This is the palm of a small servo arm: it holds the jaw's servo and the fixed finger. Datum: roll horn's face at y = 0, roll axis y, z up, jaw on the right (+x).

- Roll horn: 19.2 across, four M3 on a 14 circle.
- Wrist: front face at y 0.9, open round the horn from x −12.8 to 23.5 and z −12.45 to 12.65, with a stop tab at the upper left, 15 to 24 from the axis, up to y 4.3. Seen from behind, the hand turns 73° clockwise and 247° back, then must meet it.
- Jaw servo: axis along z at (20.2, 23.4); case x −14.9 to 30.3, 24.7 wide, z ±15.9, with 14 wide covers to z 17.3 and −17.7. M2 screws at y 13.15 and 33.65, x −8.8 above, −12.5 below. Plugs below at x 5.9.
- Jaw: ears of radius 11 round that axis, z 17.4 to 23 on both sides.
- Finger: root 18 thick, x −35 to −12.3, from y 37.5; M3 cross screws at x −28 and −18.3, y 44. It takes 17 N at y 90.

70 °C; 1,000 a year.

The hand should be short, so the servo sits right in front of the roll horn and covers its screws. Their heads are sunk to 3 mm from the horn's face, well below the pocket's floor at y 10.95.

The walls above and below the servo are 8 thick. Their front edges slant past the jaw's axis at 11.5 mm, just outside the 11 mm ears. The lower wall ends at x 3.6, so the plugs stay free.

Two ears, 4.9 thick, take the finger between them. Seventeen newtons 46 mm beyond the screws make 0.78 N m; with the screws 9.7 apart, each bears about 80 N. The screws pass through both ears into sunk nuts, so no thread is cut in plastic.

A lug at the lower left, 17 to 22.5 from the roll axis, meets the wrist's tab. PETG stands the heat. The piece is printed on its left face, with the servo's pocket opening upward.

The model, in CadQuery:

```python
"""Gripper body."""

import math
import cadquery as cq

JAW_X, JAW_Y = 20.2, 23.4
SERVO_TAIL = 35.1
SERVO_W = 24.7
SERVO_LAND = 15.9
LAND_BACK = -16.6
RIDGE_W, RIDGE_FRONT, RIDGE_BACK = 14, 17.3, 17.7  # raised covers on both faces
SERVO_HOLE_Y = 10.25
SERVO_HOLE_FRONT = -29
SERVO_HOLE_BACK = -32.7
HORN_D = 19.2
HORN_FACE = 18.2
HORN_PCD = 14
FIT, SLIDE = 0.1, 0.3  # a side: a push fit round a servo or under a sleeve; room for what must not touch
LEAD_IN = 0.6
FORK_IN = 17.4  # half the gap of a fork
M3 = 3
M3_CLEAR = 3.3
M3_BORE = 6
M3_GRIP = 3
M2_CLEAR = 2.3
M2_BORE = 4.3
M2_GRIP = 1.8
THROUGH = 80  # a cut that goes right through
HUB_D, HUB_H, HAND_EDGE, HAND_LIP = 24, 5, 3, 2
HAND_LEFT, HAND_RIGHT, HAND_HALF, HAND_FRONT = -35, 30, 24, 37.5
HAND = [(HAND_LEFT, 17), (-12, HAND_HALF), (HAND_RIGHT, HAND_HALF)]
HAND_R = (4, 8, 7)  # radii of these corners
HAND_WALL, HAND_BEVEL = (13.5, 0.5), (30, 4)  # the walls' slanted edge; the bevel at their front
HAND_HOLE_D, CAMERA_HOLES, CAMERA_HOLE_D = 10, (-5, 3), 2.8
STOP_LUG, STOP_LUG_ANGLE = (17, 22.5, 5, 3.3), 232  # from and to radius, width, height
SEAT_RIGHT, SEAT_HALF, SEAT_FRONT, SEAT_R, SEAT_RAMP = -14, 14, 49, 3, 31
FINGER_SCREWS, FINGER_SCREW_Y, FINGER_SCREW_L, NUT_AF, NUT_H, NUT_SUNK = (-28, -18.3), 44, 25, 5.5, 2.4, 0.6  # length and nuts
FINGER_HALF = 9

HORN_HOLES = [(HORN_PCD / 2 * math.cos(a), HORN_PCD / 2 * math.sin(a)) for a in map(math.radians, range(45, 360, 90))]
POCKET_HALF, POCKET_END, POCKET_LAND = SERVO_W / 2 + FIT, SERVO_TAIL + FIT, SERVO_LAND + FIT
HAND_PLATE = JAW_Y - POCKET_HALF


def both_sides(points):
    """The right half of an outline, and its mirror image."""
    return points + [(-u, v) for u, v in reversed(points)]


def both_faces(points):
    """The upper half of an outline, and its mirror image."""
    return points + [(u, -v) for u, v in reversed(points)]


def prism(points, axis, start, end):
    """Extrudes an outline along an axis. Its own axes are (y, z) along "x", (x, z) along "y", (x, y) along "z"."""
    plane, origin, way = {
        "x": ("YZ", (start, 0, 0), 1),
        "y": ("XZ", (0, start, 0), -1),
        "z": ("XY", (0, 0, start), 1),
    }[axis]
    return cq.Workplane(plane, origin=origin).polyline(points).close().extrude(way * (end - start))


def block(x, y, z):
    """A box between two values on each axis."""
    return cq.Workplane(origin=(x[0], y[0], z[0])).box(x[1] - x[0], y[1] - y[0], z[1] - z[0], centered=False)


def teardrops(workplane, diameter, places, depth):
    """Holes whose tips lie toward +x, so that they print lying."""
    r = diameter / 2
    c = r * math.sqrt(0.5)
    for x, y in places:
        workplane = (
            workplane.moveTo(x + 2 * c, y)
            .lineTo(x + c, y + c)
            .threePointArc((x - r, y), (x + c, y - c))
            .close()
        )
    return workplane.extrude(depth)


screws = [(x, FINGER_SCREW_Y) for x in FINGER_SCREWS]
lug_from, lug_to, lug_w, lug_h = STOP_LUG
low_wall = JAW_X + LAND_BACK

body = (
    prism(both_faces(HAND), "y", HUB_H, HAND_FRONT)
    .edges("|Y").edges(">>X[1]").fillet(HAND_R[1])
    .edges("|Y").edges("<X").fillet(HAND_R[0])
    .edges("|Y").edges(">X").fillet(HAND_R[2])
    .faces("<Y").edges().fillet(HAND_EDGE)
)

# the walls end in a slant that lets the jaw swing, and are bevelled in front
body = (
    body.cut(prism([(HAND_WALL[0], HAND_PLATE), (THROUGH, HAND_PLATE), (THROUGH, HAND_FRONT), (HAND_WALL[1], HAND_FRONT)], "z", -HAND_HALF, HAND_HALF))
    .cut(block((low_wall, HAND_RIGHT), (HAND_PLATE, HAND_FRONT), (-HAND_HALF, 0)))
    .faces(">X").edges(">Y").fillet(HAND_LIP)
)
for face in (-1, 1):
    body = body.cut(prism([(HAND_BEVEL[0], face * HAND_HALF), (HAND_FRONT, face * HAND_HALF), (HAND_FRONT, face * (HAND_HALF - HAND_BEVEL[1]))], "x", HAND_LEFT, HAND_RIGHT))
    body = body.cut(prism([(SEAT_RAMP - HAND_BEVEL[1], face * HAND_HALF), (HAND_FRONT, face * HAND_HALF), (HAND_FRONT, face * SEAT_HALF)], "x", HAND_LEFT, sum(FINGER_SCREWS) / 2))
    # two ears take the ribbed finger's root
    ear = prism([(HAND_LEFT, HAND_FRONT), (SEAT_RIGHT, HAND_FRONT), (SEAT_RIGHT, SEAT_FRONT), (HAND_LEFT, SEAT_FRONT)], "z", face * (FINGER_HALF + FIT), face * SEAT_HALF)
    body = body.union(ear.edges("|Z").edges(">Y").fillet(SEAT_R))
body = (
    body.cut(prism(both_faces([(SEAT_FRONT - LEAD_IN, FINGER_HALF + FIT), (SEAT_FRONT, FINGER_HALF + FIT + LEAD_IN)]), "x", HAND_LEFT, SEAT_RIGHT))
    .cut(cq.Workplane(origin=(0, 0, -SEAT_HALF)).pushPoints(screws).circle(M3_CLEAR / 2).extrude(2 * SEAT_HALF))
    .cut(cq.Workplane(origin=(0, 0, SEAT_HALF)).pushPoints(screws).circle(M3_BORE / 2).extrude(FINGER_SCREW_L - 2 * SEAT_HALF))
    .cut(cq.Workplane(origin=(0, 0, -SEAT_HALF)).pushPoints(screws).polygon(6, (NUT_AF + 2 * FIT) / math.cos(math.pi / 6)).extrude(NUT_SUNK + NUT_H))
)

# the hub on the roll horn, and the lug that meets the wrist's tab
hub_face = FORK_IN - HORN_FACE
hub = cq.Workplane("XZ", origin=(0, hub_face, 0)).circle(HUB_D / 2).extrude(hub_face - HUB_H)
lug = (
    cq.Workplane("XZ", origin=(0, HUB_H - lug_h, 0))
    .transformed(rotate=(0, 0, STOP_LUG_ANGLE))
    .center((lug_from + lug_to) / 2, 0)
    .rect(lug_to - lug_from, lug_w)
    .extrude(-(lug_h + HAND_EDGE))
)
body = body.union(hub).union(lug)

# a shallow seat that centres the horn, and its four counterbored holes
body = (
    body.cut(cq.Workplane("XZ").circle(HORN_D / 2 + 2 * FIT).extrude(HORN_FACE - FORK_IN + FIT))
    .cut(cq.Workplane("XZ").pushPoints(HORN_HOLES).circle(M3_CLEAR / 2).extrude(-M3_GRIP))
    .cut(teardrops(cq.Workplane("XZ", origin=(0, M3_GRIP, 0)), M3_BORE, HORN_HOLES, -12))
)
# lets a driver reach the screw in the output shaft
body = body.cut(cq.Workplane("XZ", origin=(0, hub_face, 0)).circle(M3 / 2).extrude(hub_face - 15))

# the jaw servo's pocket, open to the right and to the front, with a lead-in along each wall's edge
groove = RIDGE_W / 2 + SLIDE
pocket = (
    cq.Workplane("YZ", origin=(JAW_X - POCKET_END, JAW_Y, 0))
    .polyline(both_sides([
        (groove, -RIDGE_BACK - SLIDE),
        (groove, -POCKET_LAND),
        (POCKET_HALF, -POCKET_LAND),
        (POCKET_HALF, POCKET_LAND),
        (groove, POCKET_LAND),
        (groove, RIDGE_FRONT + SLIDE),
    ]))
    .close()
    .extrude(THROUGH)
)
lead_in = both_faces([(HAND_WALL[0] - LEAD_IN, POCKET_LAND), (HAND_WALL[0], POCKET_LAND + LEAD_IN)])
slanted_lead_in = cq.Solid.extrudeLinear(
    cq.Wire.makePolygon([cq.Vector(x, HAND_PLATE, z) for x, z in lead_in], close=True),
    [],
    cq.Vector(HAND_WALL[1] - HAND_WALL[0], HAND_FRONT - HAND_PLATE, 0),
)
body = (
    body.cut(pocket)
    .cut(block((JAW_X - POCKET_END, HAND_RIGHT), (JAW_Y, HAND_FRONT), (-POCKET_LAND, POCKET_LAND)))
    .cut(cq.Workplane(obj=slanted_lead_in))
    .cut(prism([(low_wall - LEAD_IN, -POCKET_LAND), (low_wall, -POCKET_LAND), (low_wall, -POCKET_LAND - LEAD_IN)], "y", HAND_PLATE, HAND_FRONT))
)

# clearance holes and counterbores for the screws into the servo's case
for face, hole_x in ((1, SERVO_HOLE_FRONT), (-1, SERVO_HOLE_BACK)):
    places = [(hole_x, -SERVO_HOLE_Y), (hole_x, SERVO_HOLE_Y)]
    clearance = cq.Workplane(origin=(JAW_X, JAW_Y, face * (SERVO_LAND - FIT)))
    bore = cq.Workplane(origin=(JAW_X, JAW_Y, face * (SERVO_LAND + M2_GRIP)))
    body = body.cut(clearance.pushPoints(places).circle(M2_CLEAR / 2).extrude(face * (M2_GRIP + FIT)))
    body = body.cut(teardrops(bore, M2_BORE, places, face * 12))

camera_holes = (
    cq.Workplane(origin=(0, 0, SERVO_LAND))
    .pushPoints([(x, JAW_Y) for x in CAMERA_HOLES])
    .circle(CAMERA_HOLE_D / 2)
    .extrude(HAND_HALF - SERVO_LAND)
)
hand_hole = (
    cq.Workplane("YZ", origin=(HAND_LEFT, JAW_Y, 0))
    .circle(HAND_HOLE_D / 2)
    .extrude(JAW_X - POCKET_END - HAND_LEFT)
)
result = body.cut(camera_holes).cut(hand_hole)
```
